- First link of a robot thumb, from the base servo in the palm to the next servo, which swings the thumb sideways.
- Datum: centre of the base servo's horn face, with z out along its shaft, x along the arm and y toward the back of the hand.
- Both horns: 14 mm across, four M2 threads on a 10 mm circle, and a centre screw with a 5.8 mm head that must stay reachable. The base horn can be clocked to suit.
- Second horn: axis parallel to y, at x = 39.2 and z = 7; its face at y = 5 looks backward, and its threads lie at 45° to x.
- Two servo leads run along the arm's back and need an anchor about halfway.
- Worst load: the base servo stalls at 0.59 N m against a thumb tip 117 mm from its axis.
- Ten a year, indoors.

The two horn faces are square to each other, so the arm is an angle: a disc on the base horn and an upright wall that ends in a second disc. I mill it from 6061-T6. A bent sheet would need its bend radius right beside the base horn's screws, and its angle would set the thumb's aim.

Both walls are 3 mm. The base disc runs out into a gusset that meets the wall at x = 19. Just beyond, the wall is 7.7 mm high, and the stalled servo puts 0.49 N m on it: 490 / 11.6 = 42 MPa, well within the alloy.

The base hole pattern is turned 25° from the arm's length, which keeps the nearest screw head 0.9 mm off the wall. A 6 mm hole in each disc lets the horn's centre screw through. On the back, a saddle 3.5 mm high with a 2.2 mm cross hole takes a cable tie.

CAD program (CadQuery, mm):

```python
"""Thumb arm. The origin is on the base servo's axis at its case top, 4.4 mm below the horn face; the axes run as in the brief."""

import math
import cadquery as cq

ARM_REACH, ARM_OFFSET = 39.2, 11.4      # thumb proximal axis, across and along the base axis
EAR_T = 1.2
JOURNAL_D = 6
SHOULDER = 1.2
HORN_D = 14
HORN_H = 3.2
HORN_PCD = 10
HORN_FACE = SHOULDER + HORN_H
HORN_TURN = 25                          # first horn hole from the arm's length
ARM_T, ARM_DISC_R, ARM_GUSSET, ARM_HEEL = 3, 8, 19, 4.5
THUMB_TOP = EAR_T / 2                   # the next servo's case top lies this far behind y = 0
ARM_Y = THUMB_TOP + HORN_FACE
SADDLE_H, SADDLE_L = 3.5, 4             # saddle for the cable tie on the arm's back: height, and length along the arm
ARM_SADDLE = (22, 9)
HUB_T = 1.6
TIE_T = 0.8
TIE_SPAN = 5.8
CLEAR_M2 = 2.2
SADDLE_W = TIE_SPAN - TIE_T


def across(y, x=0, z=0):
    """Workplane with x and z, at depth y; extrusions run toward the palm side."""
    return cq.Workplane("XZ", origin=(x, y, z))


def belt(plane, circles):
    """Outline stretched anticlockwise round (u, v, radius); radius 0 is a corner."""
    def normal(a, b):
        angle = math.atan2(b[1] - a[1], b[0] - a[0]) - math.acos((a[2] - b[2]) / math.dist(a[:2], b[:2]))
        return angle % math.tau

    outline = plane
    for k, (u, v, r) in enumerate(circles):
        start = normal(circles[k - 1], circles[k])
        end = normal(circles[k], circles[(k + 1) % len(circles)])
        sweep = (end - start) % math.tau
        first, middle, last = [(u + r * math.cos(start + f * sweep), v + r * math.sin(start + f * sweep)) for f in (0, 0.5, 1)]
        outline = outline.lineTo(*first) if k else outline.moveTo(*first)
        if r:
            outline = outline.threePointArc(middle, last)
    return outline.close()


def horn_holes(plane, turn):
    """Clearance holes of a piece that is screwed to a horn, and its centre over the horn screw."""
    return (
        plane.circle(JOURNAL_D / 2)
        .polarArray(HORN_PCD / 2, turn, 360, 4)
        .circle(CLEAR_M2 / 2)
        .extrude(ARM_T)
    )


# disc on the base horn, drawn out into a gusset
disc = belt(
    cq.Workplane("XY", origin=(0, 0, HORN_FACE)),
    [(0, 0, ARM_DISC_R), (ARM_GUSSET, ARM_Y, 0), (ARM_GUSSET, ARM_Y + ARM_T, 0)],
).extrude(ARM_T)

web = belt(
    across(ARM_Y + ARM_T),
    [(ARM_HEEL, HORN_FACE + ARM_T, 0), (ARM_HEEL, HORN_FACE, 0), (ARM_REACH, ARM_OFFSET, HORN_D / 2)],
).extrude(ARM_T)

saddle = (
    across(ARM_Y + ARM_T, *ARM_SADDLE)
    .rect(SADDLE_L, SADDLE_W)
    .extrude(-SADDLE_H)
    .edges("|Y")
    .fillet(0.5)
)

# Way for a tie under the top of its saddle.
saddle_hole = (
    cq.Workplane("XY", origin=(
        ARM_SADDLE[0],
        ARM_Y + ARM_T + SADDLE_H - HUB_T - TIE_T / 2,
        ARM_SADDLE[1] - SADDLE_W / 2 - 1,
    ))
    .circle(CLEAR_M2 / 2)
    .extrude(SADDLE_W + 2)
)

arm = (
    disc.union(web)
    .union(saddle)
    .cut(horn_holes(cq.Workplane("XY", origin=(0, 0, HORN_FACE)), HORN_TURN))
    .cut(horn_holes(across(ARM_Y + ARM_T, ARM_REACH, ARM_OFFSET), 45))
    .cut(saddle_hole)
)

result = arm
```
